In a 16 mm air cylinder the piston must stop hard at both ends and start again at once when the air reverses. Measure from its front stop face, rearward.
- The stop faces in the cylinder are 21.8 mm apart; the travel must be 15.3.
- Front stop: a flat ring, 8.65 to 13.4 diameter. Rear stop: the flat floor of the bore.
- Rod: 7.96 diameter with a shoulder on the front stop face, and a 5.025 spigot. Its tail, 5.025 growing to 6.8 diameter over 0.9 mm, is riveted in from behind and must not touch the floor.
- Seal: 16 x 11 x 1.9, double acting.
- Air drillings open at -0.65 to 0.85 when extended and at 4.85 to 6.35 when retracted; the seal must not reach them.
- The rim also guides the rod's inner end.
- 201 N forward, 151 N back. 50,000 a year.

The stops and the travel leave 21.8 - 15.3 = 6.5 mm for the whole piston. I turn it from 6061 bar, light for the impact, with the rim, seal groove and hole in one chucking, and chromate it.

Flat faces would stick to the stops and shut the air out. So a front boss of 11 mm stands 0.4 proud and a rear boss of 9.5 stands 1.5 proud. Air fills the ring round each, and the rear drilling opens beside its boss. The front one bears 201 N on 36 mm², or 5.5 MPa.

The rim is 15.92, so it guides with 0.08 of play. Its seal groove, 11 diameter and 2.4 wide, runs from 1.5 to 3.9 mm, clear of both drillings. The 5 mm hole makes a press fit on the spigot. A countersink 1.1 deep takes the 0.9 mm tail and keeps it off the floor.

The part in FreeCAD (millimetres):

```python
"""Piston. Its front stop face is z = 0 and rearward is -z, so the brief's measures count downward here."""

import FreeCAD as App
import Part
from FreeCAD import Vector

LEAD = 0.3  # lead-in chamfer
EDGE = 0.15  # broken edge of small turned pieces
BORE, STROKE = 16, 15
TRAVEL = STROKE + 0.3  # between the stops: the stroke is sold as +1.0/0, so no cylinder may fall short of it
BODY_LENGTH = 18.5 + STROKE
REAR_WALL = 3.5
BORE_DEPTH = BODY_LENGTH - REAR_WALL
RING_GROOVE_W = 1.1
RING_LIP = 1.5
COLLAR_AT = RING_LIP + RING_GROOVE_W
COLLAR_LENGTH = 5.6
PISTON_AT = COLLAR_AT + COLLAR_LENGTH + TRAVEL
PISTON_D, PISTON_LENGTH = BORE - 0.08, BORE_DEPTH - PISTON_AT
FRONT_BOSS_D, FRONT_BOSS = 11, 0.4  # the bosses are the end stops
REAR_BOSS_D, REAR_BOSS = 9.5, 1.5
PISTON_GROOVE_D, PISTON_GROOVE_W, PISTON_GROOVE_AT = 11, 2.4, 1.5
PISTON_HOLE, PISTON_SINK = 5, 1.1  # the countersink takes the rod's riveted tail


def revolved(*section):
    """Turns a half section, given as (diameter, z), about Z."""
    points = [Vector(d / 2, 0, z) for d, z in section]
    half = Part.Face(Part.makePolygon(points + points[:1]))
    return half.revolve(Vector(0, 0, 0), Vector(0, 0, 1), 360)


def turned(*contour):
    """All that lies between a contour and the axis."""
    return revolved((0, contour[0][1]), *contour, (0, contour[-1][1]))


def groove(floor_d, rim_d, z, width):
    """A ring groove from z upward."""
    return revolved((floor_d, z), (rim_d, z), (rim_d, z + width), (floor_d, z + width))


PISTON_RIM_END = REAR_BOSS - PISTON_LENGTH
PISTON_FRONT = [(FRONT_BOSS_D, 0), (FRONT_BOSS_D + 2 * FRONT_BOSS, -FRONT_BOSS), (PISTON_D - 2 * LEAD, -FRONT_BOSS), (PISTON_D, -FRONT_BOSS - LEAD)]
PISTON_REAR = [(REAR_BOSS_D - 2 * EDGE, -PISTON_LENGTH), (REAR_BOSS_D, EDGE - PISTON_LENGTH), (REAR_BOSS_D, PISTON_RIM_END), (PISTON_D - 2 * LEAD, PISTON_RIM_END), (PISTON_D, PISTON_RIM_END + LEAD)]

piston = turned(*PISTON_FRONT, *reversed(PISTON_REAR))
piston = piston.cut(turned((PISTON_HOLE + 2 * LEAD, 0), (PISTON_HOLE, -LEAD), (PISTON_HOLE, PISTON_SINK - PISTON_LENGTH), (PISTON_HOLE + 2 * PISTON_SINK, -PISTON_LENGTH)))
piston = piston.cut(groove(PISTON_GROOVE_D, BORE, -PISTON_GROOVE_AT - PISTON_GROOVE_W, PISTON_GROOVE_W))

result = piston
Part.show(result)
```
